This is the top of a self-driving base, 540 x 360 mm over its walls, on which customers mount equipment of up to 40 kg. From the base's middle, x forward, it lies on the walls and on two rails 20 mm wide, centred at y = ±168.8. The rails have M4 threads at x = -232 and 186, which also take the payload, and M3 threads at x = -197, -16 and 144, whose screws must lie flush. A hatch of 379 x 279 mm, centred at x = -57, sits level in the top and can put 200 N on each long edge of its opening, through a ledge joined underneath that reaches 18 mm inside the edge. Directly behind the hatch comes a socket of 16.4 x 39.4 mm, centred at x = -255.5, with flush M3 screws at x = -257, y = ±28. 200 a year.

The top must be flat and removable, and light enough to lift off, so I choose one 3 mm sheet of 5052, laser cut. The ledge can be welded to this alloy.

The hatch opening is 380 x 280 mm, a 0.5 mm gap all round. The 17 x 40 mm socket opening runs into it, which saves a sliver of metal between the two. Only 6 mm remains behind the socket, but that strip lies over the rear wall.

The opening's long edges stand 18.8 mm inside the rails, and the load can act 18 mm further in, at the ledge's tip. 200 N along 380 mm then bends the sheet at the rails with 19.4 N mm per mm, or 13 MPa at 3 mm.

Three millimetres also takes the M3 countersinks, 1.7 mm deep, with metal left below. The four M4 holes are plain, at 5.2 mm, so that they still meet the rails' threads after welding. Powder coating follows once the ledge is on.

The part in CadQuery (millimetres):

```python
"""Deck."""

import cadquery as cq

LENGTH = 540
WIDTH = 360
SKIN = 1.2  # shell sheet
PLATE = 3
SIDE = WIDTH / 2
INSIDE = SIDE - SKIN
HATCH_X = -57
HATCH_L = 380
HATCH_W = 280
RAIL_W = 20
RAIL_Y = INSIDE - RAIL_W / 2
DECK_SCREW_X, DECK_BOLT_X = (-197, -16, 144), (-232, 186)
OUTLET_L, OUTLET_W, OUTLET_SCREW_X, OUTLET_SCREW_Y = 17, 40, -257, 28
OUTLET_X = HATCH_X - HATCH_L / 2 - OUTLET_L / 2
CLEAR = {3: 3.4, 4: 4.5, 5: 5.5, 6: 6.6}  # clearance holes
WIDE = {3: 4, 4: 5.2, 5: 6.2, 6: 7}  # clearance holes that meet a weldment


def pair(half, middle=0):
    return middle - half, middle + half


def grid(xs, ys):
    return [(x, y) for x in xs for y in ys]


DECK_SCREWS, DECK_BOLTS = grid(DECK_SCREW_X, pair(RAIL_Y)), grid(DECK_BOLT_X, pair(RAIL_Y))
OUTLET_SCREWS = grid([OUTLET_SCREW_X], pair(OUTLET_SCREW_Y))

deck = (
    cq.Workplane("XY")
    .rect(LENGTH, WIDTH)
    .extrude(-PLATE)
    .pushPoints([(HATCH_X, 0)])
    .rect(HATCH_L, HATCH_W)
    .cutBlind(-PLATE)
    .pushPoints([(OUTLET_X, 0)])
    .rect(OUTLET_L, OUTLET_W)
    .cutBlind(-PLATE)
    .pushPoints(DECK_SCREWS + OUTLET_SCREWS)
    .cskHole(CLEAR[3], 2 * 1.12 * 3, 90)
    .pushPoints(DECK_BOLTS)
    .hole(WIDE[4])
)

result = deck
```
